This sprung arm lets a cleaning head rise by 35 mm and drop by 20 mm as it follows a ship's hull. Its hinge lies between fixed cheeks 256 mm apart; 200 mm along it carries a gimbal ring 181 mm across. All pivots are 12 mm shoulder screws with M10 × 16 threads, turning in polymer bushes 14 mm outside. At the hinge the bushes sit in the cheeks, and at the gimbal the threads are in the ring. Two springs, 40 mm outside, press on it 122 mm from the hinge and 99 mm to either side, round rubber buffers with M6 studs. Fixed stops, 13 mm thick, wait 38 mm behind the hinge. A gear case of 86 mm radius stands on the gimbal's centre, and the head's flat top lies 29 mm below the gimbal. Swimming against a hull, one head may take 1.7 kN. Twelve a year, in sea water.

Two arms leave the middle free for the gear case, and a 48 mm bar joins them near the hinge, outside the case's radius. All of it lies in one plane, so I mill it from 25 mm plate of 6061 and hard anodise it.

The pivots set the thickness: a 14 mm bush bore leaves 5.5 mm above and below. The arms are 23 mm wide at the gimbal and broaden to about 64 mm at the springs. With the buffers home, 850 N on each arm acts 78 mm beyond them and gives about 11 MPa, so strength is no concern.

At the hinge the M10 threads are in the arm itself, which is 253 mm wide and leaves 1.5 mm a side for the bushes' flanges.

The outline makes the stops too. Horns reach 48 mm behind the hinge and meet the fixed stops when the head has dropped. Toes 52 mm beyond the gimbal touch the head's top and limit its tilt.

CAD program (CadQuery, mm):

```python
"""Head yoke. About its hinge. The horns behind it end its drop; its toes and its cross bar end the head's tilt."""

import cadquery as cq

PITCH = {3: 0.5, 4: 0.7, 5: 0.8, 6: 1, 8: 1.25, 10: 1.5, 12: 1.75, 16: 2, 18: 2.5}  # ISO coarse threads
ROUTED_R = 9  # inside corners of routed plates
GIMBAL = (151, 181, 20)
PIVOT_THREAD = (10, 16)
BUSH_D = 14
PIVOT_GAP = 1.5
HINGE_BLOCK = (23, 60, 42)
YOKE_ARM = (GIMBAL[1] / 2 + PIVOT_GAP, GIMBAL[1] / 2 + PIVOT_GAP + HINGE_BLOCK[0])  # its inner and outer faces
YOKE_L = 200
YOKE_T = 25
YOKE_HALF = 126.5
YOKE_BAR = (36, 84)
YOKE_TOE = 52
YOKE_HORN = (48, 98)
BRIDGE = (98, 146)
SPRING_AT = (122, 99)
SPRING_SEATS = [(SPRING_AT[0], k * SPRING_AT[1]) for k in (-1, 1)]
Y = cq.Vector(0, 1, 0)
Z = cq.Vector(0, 0, 1)


def both_ways(half):
    """An outline that is symmetric about its first axis, from its upper half."""
    return [*half, *[(u, -v) for u, v in reversed(half) if v]]


def tap(mouth, way, d, depth):
    """Blind tapped holes, drilled three pitches deeper than their thread."""
    core = round(d - PITCH[d] + 0.01, 1)
    end = depth + 3 * PITCH[d]
    tool = (
        cq.Workplane("XZ")
        .polyline([(0, 0), (d / 2, 0), (d / 2, depth), (core / 2, depth), (core / 2, end), (0, end + 0.3 * core)])
        .close()
        .revolve(360, (0, 0), (0, 1))
    )
    return tool.val().moved(cq.Plane(origin=mouth, normal=way).location)


(inner, outer), (horn, root), toe = YOKE_ARM, YOKE_HORN, YOKE_L + YOKE_TOE
yoke = (
    cq.Workplane("XY")
    .polyline(both_ways([(YOKE_BAR[1], 40), (YOKE_L - 28, inner), (toe, inner), (toe, outer), (YOKE_L - 28, outer), (BRIDGE[1], YOKE_HALF), (-horn, YOKE_HALF), (-horn, root), (20, root), (YOKE_BAR[0], 75)]))
    .close()
    .extrude(YOKE_T / 2, both=True)
    .edges("|Z").edges("not (<X or >X or <Y or >Y)")  # inside corners
    .fillet(ROUTED_R)
)
yoke = yoke.cut(cq.Workplane("XZ", origin=(YOKE_L, 0, 0)).circle(BUSH_D / 2).extrude(outer, both=True))
for side in (-1, 1):
    yoke = yoke.cut(tap((0, side * YOKE_HALF, 0), Y * -side, PIVOT_THREAD[0], PIVOT_THREAD[1] + 2.5))
for p in SPRING_SEATS:
    yoke = yoke.cut(tap((*p, YOKE_T / 2), Z * -1, 6, 9))

result = yoke
```
